At the front end of every stator tooth in a 400 V servo motor (480 V at some sites), a piece must carry the coil head, 65 turns of tightly wound 0.75 mm wire, and keep it off the iron at up to 155 °C; 240,000 are needed a year. Measured from the motor axis, the tooth is 6.4 mm wide from 31.4 to 40 mm, with a 12.4 mm wide shoe inside that and a 1.2 mm hole at 40.8 mm; 0.25 mm slot papers on its flanks stand 3 mm past the stack, and the coil head builds up 4.4 mm deep at the shoe and 6.6 mm at the outer end. The wound tooth is pushed, this end first, through a yoke groove 6.44 mm wide at 40 mm and 8.04 mm at 42 mm, with neighbours every 30°, the 30.2 mm bore radius kept clear and 20 mm free ahead of the stack.

The piece has to shape the coil head, insulate it and still slip through the yoke. At 240,000 a year I mould it in PA6-GF30 V0, which is stiff under the wire and melts only near 220 °C.

- **Saddle:** 6.4 mm wide like the tooth, so the slot papers run straight on and overlap its sides. It is 4 mm high, with 1.2 mm radii that keep the wire from kinking. Hollowed from below, it has a 1.2 mm roof and sides, which cool evenly.
- **Cheeks:** 11 mm high, because the head ends at 4 + 6.6 = 10.6 mm. The inner one is 15.9 mm wide and stops 0.15 mm short of the slot's middle. The outer one is only 6.2 mm wide, which leaves 0.12 mm a side in the groove. The saddle runs on to 40.6 mm, and at its full 6.4 mm width it would leave only 0.02 mm a side at the groove's mouth, less than a moulding's tolerance, so it could jam. From 39.8 mm outward it is therefore 6.1 mm wide, and ends inside the tapered cheek. A post, 2.1 mm across at its foot and 1.7 mm at its top, stiffens this 1.2 mm wall against the wire's push.
- **Location:** two 3 mm legs beside the shoe and a 1.1 mm peg in the hole hold it in place until the coil traps it.

CAD program (FreeCAD, mm):

```python
"""Front insulator. Its outer cheek is narrow enough to pass through the yoke's groove.

X runs outward from the motor axis, and Z from the middle of the 42 mm stack towards the motor's front.
"""

import FreeCAD as App
import Part
from FreeCAD import Vector
from math import cos, radians, tan

DRAFT = 0.8  # degrees; the default of slope(), which no call here uses
TEETH = 12
STACK = 42
TOOTH_W, SHOE_W, SHOE_X, YOKE_X = 6.4, 12.4, 31.4, 40  # at no load, 1.65 T in the teeth and 1.5 T in the yoke
SLOT_GAP = 0.15
SADDLE, SADDLE_R, CHEEK, CAP_WALL = 4, 1.2, 11, 1.2  # insulators; heights over the stack
PEG_X, PEG_D, PEG_L = 40.8, 1.2, 3
ROW = STACK / 2


def slope(height, angle=DRAFT):
    return height * tan(radians(angle))


def slot_edge(x, inset=0):
    """How far a wound tooth reaches from its middle, short of its neighbour."""
    return slope(x, 180 / TEETH) - (SLOT_GAP + inset) / cos(radians(180 / TEETH))


def rounded_rectangle(x, z, length, width, radius):
    """A level wire with its middle at x."""
    dx, dy = length / 2 - radius, width / 2 - radius
    corners = [
        Part.makeCircle(radius, Vector(x + i * dx, j * dy, z), Vector(0, 0, 1), angle, angle + 90)
        for i, j, angle in ((1, 1, 0), (-1, 1, 90), (-1, -1, 180), (1, -1, 270))
    ]
    edges = []
    for corner, following in zip(corners, corners[1:] + corners[:1]):
        edges += [corner, Part.makeLine(corner.Vertexes[-1].Point, following.Vertexes[0].Point)]
    return Part.Wire(edges)


def wall(x, y1, y2, height, taper=0.6):
    """A wall up or down from the end of the stack, thinner towards its free end."""
    sections = []
    for z, inset in ((ROW, 0), (ROW + height, slope(abs(height), taper))):
        left, right = x + inset, x + CAP_WALL - inset
        low, high = y1 + inset, y2 - inset
        sections.append(Part.makePolygon([
            Vector(left, low, z),
            Vector(right, low, z),
            Vector(right, high, z),
            Vector(left, high, z),
            Vector(left, low, z),
        ]))
    return Part.makeLoft(sections, True, True)


outer_cheek = TOOTH_W - 0.2
post_height = CHEEK

length, shoe = YOKE_X - SHOE_X, SHOE_X - CAP_WALL

saddle = Part.makeBox(length + CAP_WALL, TOOTH_W, SADDLE, Vector(SHOE_X - CAP_WALL / 2, -TOOTH_W / 2, ROW))
top_edges = [e for e in saddle.Edges if e.BoundBox.XLength > length and e.CenterOfMass.z > ROW + SADDLE / 2]
saddle = saddle.makeFillet(SADDLE_R, top_edges)
end_w = outer_cheek - 0.1  # clears the yoke's groove, and ends inside the tapered cheek
for y in (end_w / 2, -end_w / 2 - 1):
    saddle = saddle.cut(Part.makeBox(2, 1, SADDLE, Vector(YOKE_X - 0.2, y, ROW)))

depth = SADDLE - CAP_WALL
inset = slope(depth, 1)
pocket_x, pocket_l, pocket_w = SHOE_X + length / 2, length - 1, TOOTH_W - 2 * CAP_WALL
pocket = Part.makeLoft([
    rounded_rectangle(pocket_x, ROW, pocket_l, pocket_w, 0.5),
    rounded_rectangle(pocket_x, ROW + depth, pocket_l - 2 * inset, pocket_w - 2 * inset, 0.5 - inset),
], True, True)

cheeks = [
    wall(x, -width / 2, width / 2, CHEEK)
    for x, width in ((shoe, 2 * slot_edge(shoe)), (YOKE_X, outer_cheek))
]

# two legs beside the shoe and a peg in the dovetail locate it
leg_y = (SHOE_W + 0.1) / 2
legs = [
    wall(shoe, -slot_edge(shoe), -leg_y, -PEG_L),
    wall(shoe, leg_y, slot_edge(shoe), -PEG_L),
]
peg_r = (PEG_D - 0.1) / 2
peg = Part.makeCone(peg_r, peg_r - slope(PEG_L, 0.6), PEG_L, Vector(PEG_X, 0, ROW), Vector(0, 0, -1))

post = Part.makeCone(1.05, 0.85, post_height, Vector(PEG_X, 0, ROW))

cap = saddle.cut(pocket).multiFuse(cheeks + legs + [peg, post]).removeSplitter()

result = cap
Part.show(result)
```
